- The removable roof of an outdoor robot. It closes the body and carries a sensor tower.
- Datum: the robot's middle on the centre line; x runs to the tail, y across.
- It lies on a foam gasket round an opening from x = -28 to 230, y = ±98. M4 screws hold it at x = -34, 30, 94, 158 and 222, y = ±111, and at x = -40, y = ±37. The last two end inside the body, so each has a bonded seal under its head.
- Tower foot: a flat plate on top, held by M6 screws from above at (48, ±82) and (178, ±40). No water may pass along them.
- Five M20 cable glands at (99, 0), (212, 0), (203, ±81) and (145, 74).
- Room: x = -60 to 255, y = ±153.
- Load: 4 kg of tower and 3 kg of payload, at 3 g over bumps: 206 N.
- Rain and sun; 40 a year.

A flat laser-cut sheet does all of this: 298 × 288 mm of 5052-H32, powder coated.

Thickness follows from stiffness, since sway at the deck grows at the top of the tower. Taken as a strip between the screw rows, 222 mm apart, with 206 N in the middle and two gland holes cut out, a 3 mm sheet sees 30 MPa and bends 1.2 mm. At 2 mm it would bend 3.4 times as far. The tower's foot plate stiffens it further.

The four M6 points are 8.7 mm holes for clinch nuts with closed ends, pressed in from below, so the screws don't lead water inside. They are set in sealant, since the pressed joint round a nut isn't watertight by itself. The lid screws have 4.5 mm holes, and the glands 20.3 mm. The corners have a radius of 12 mm.

The model, in build123d:

```python
"""Deck."""

import functools
from build123d import *

WHEELBASE = 380
LID_SCREW_Y = 111
DECK_FRONT, DECK_BACK, DECK_HALF, DECK_T, DECK_R = -48, 250, 144, 3, 12
DECK_SCREW_X = [-34 + 64 * k for k in range(5)]
CROSS_SCREW_Y, DECK_CROSS_X, HATCH_CROSS_X = 37, -40, (-131, -11)  # screws in the deck's front edge, which squeeze the gasket there; the hatch's are for the lid in front of the deck, and drill nothing here
FOOT_SCREWS = [(x, s * y) for x, y in ((48, 82), (178, 40)) for s in (-1, 1)]
POST_X = 203
POST_Y = 81
MAST_X = 99
BALL_CAMERA_AT = (212, 0)
SIREN_AT = (145, 74)
CLEAR = {3: 3.4, 4: 4.5, 5: 5.5, 6: 6.6, 8: 9, 10: 10.2, 12: 12.3, 16: 16.3, 20: 20.3, 22: 22.3}
CLINCH_HOLE = {4: 5.4, 6: 8.7}
DOWN = (Align.CENTER, Align.CENTER, Align.MAX)
SIGNS = (-1, 1)


def panel(x_range, half, radius):
    with BuildSketch() as sketch:
        with Locations((sum(x_range) / 2, 0)):
            RectangleRounded(x_range[1] - x_range[0], 2 * half, radius)
    return sketch.sketch


def holes(points, d, depth=None, on=Plane.XY):
    """Holes into the face "on", or right through."""
    with Locations(*[on.location * Pos(*p) for p in points]):
        if depth:
            Cylinder(d / 2, depth, align=DOWN, mode=Mode.SUBTRACT)
        else:
            Cylinder(d / 2, 2 * WHEELBASE, mode=Mode.SUBTRACT)


DECK_SCREWS = [(x, s * LID_SCREW_Y) for x in DECK_SCREW_X for s in SIGNS]
DECK_RAIL_SCREWS, HATCH_NOSE_SCREWS, HATCH_RAIL_SCREWS = ([(x, s * CROSS_SCREW_Y) for s in SIGNS] for x in (DECK_CROSS_X, *HATCH_CROSS_X))
DECK_HOLES = DECK_SCREWS + DECK_RAIL_SCREWS
POSTS = [(POST_X, s * POST_Y) for s in SIGNS]
MAST = (MAST_X, 0)
TOWER_GLANDS = [Pos(*p) * Rot(0, 0, drain) for p, drain in ((MAST, 180), (BALL_CAMERA_AT, 0), (POSTS[0], -90), (POSTS[1], 90), (SIREN_AT, 90))]  # each one's turn is for its drain in the tower's foot plate; the deck uses only the places


@functools.cache
def make_deck():
    with BuildPart() as deck:
        extrude(panel((DECK_FRONT, DECK_BACK), DECK_HALF, DECK_R), DECK_T)
        holes(DECK_HOLES, CLEAR[4])
        holes(FOOT_SCREWS, CLINCH_HOLE[6])
        holes([gland.position for gland in TOWER_GLANDS], CLEAR[20])
    return deck.part


result = make_deck()
```
